- Stiffens the corner where a robot arm's rectangular tube is welded to the round barrel of its elbow.
- Datum: the barrel's vertical axis. Barrel: 230 mm across. Tube: 140 mm wide, 120 high, wall 5 mm, running straight out from the barrel.
- Places: two on each side of the tube, 40 mm above and below its mid-height, lying level.
- Load: up to 1,960 N m about the barrel's axis, reversing with every bag. The loaded arm also bends the joint downward: 1,490 N m at rest, 1,940 N m as the lift speeds up or slows, 6,200 N m at most in an emergency stop.
- The weld between tube and barrel runs through the corner and must stay whole. The tube's sides end square 95 mm from the barrel's axis, which leaves a groove for it, 3.8 mm wide at the outside.
- Painted steel structure, indoors. 400 a year.

The turning torque reverses with every bag and would otherwise enter a 5 mm wall right at the saddle weld. The fin spreads it along the tube and further round the barrel. The downward bending is mild in the tube itself: 6,200 N m on its 95,700 mm³ make about 65 MPa. At the barrel it is not: the tube's top wall meets it where it is bored out to a rim of 3.5 mm. There 65 MPa in the 5 mm wall pull with 325 N per mm, 3.5 mm above the rim's foot, and would bend it with about 560 MPa. The rim yields first, and leaves load to the tube's sides and the fins. Whether they and the weld last under it is not shown yet, and must be calculated for the whole joint, rim included, before it is built.

It is a flat piece of 6 mm S235, laser cut and welded on. One edge follows the barrel's 115 mm radius up to 65° from the tube's line, where the tube's side alone meets it at 37°. The other edge lies on the tube's side and runs out to 465 mm from the axis.

Between them the outline tapers, so stiffness fades out along the tube instead of ending in a step. Both tips keep a 4 mm land, because a knife edge would burn away in welding. The inner corner is cut back about 10 mm along each edge, to clear the weld beneath, and the cut stands 4.2 mm off the corner. The groove alone takes 3.8 mm of the tube's side: a cut of 4 mm would stand only 1.7 mm off, and the weld's crown would hold the fin up or have to be ground away. The fin is flat, so one shape serves all four places.

The model, in CadQuery:

```python
"""Hub fin."""

import math
import cadquery as cq

LAND = 4
SNIPE = 20  # half of it comes off each edge at the inner corner, to clear the saddle weld
ELBOW_D = 230
SECOND_W = 140
FIN_T = 6
HUB_FIN = (465, 65)


def polar(radius, degrees):
    return radius * math.cos(math.radians(degrees)), radius * math.sin(math.radians(degrees))


def saddle_start(barrel_d, tube_w):
    """How far from a barrel's axis the sides of a tube meet it."""
    return math.sqrt(barrel_d**2 - tube_w**2) / 2


def fin(barrel_d, length, angle):
    """A rib along the tube's side that runs up onto the barrel; the origin is on the barrel's axis, at the rib's underside."""
    side, radius = SECOND_W / 2, barrel_d / 2
    first = math.degrees(math.asin(side / radius) + SNIPE / 2 / radius)
    return (
        cq.Workplane("XY")
        .moveTo(*polar(radius, first))
        .lineTo(saddle_start(barrel_d, SECOND_W) + SNIPE / 2, side)
        .lineTo(length, side)
        .lineTo(length, side + LAND)
        .lineTo(*polar(radius + LAND, angle))
        .lineTo(*polar(radius, angle))
        .threePointArc(polar(radius, (first + angle) / 2), polar(radius, first))
        .close()
        .extrude(FIN_T)
    )


result = fin(ELBOW_D, *HUB_FIN)
```
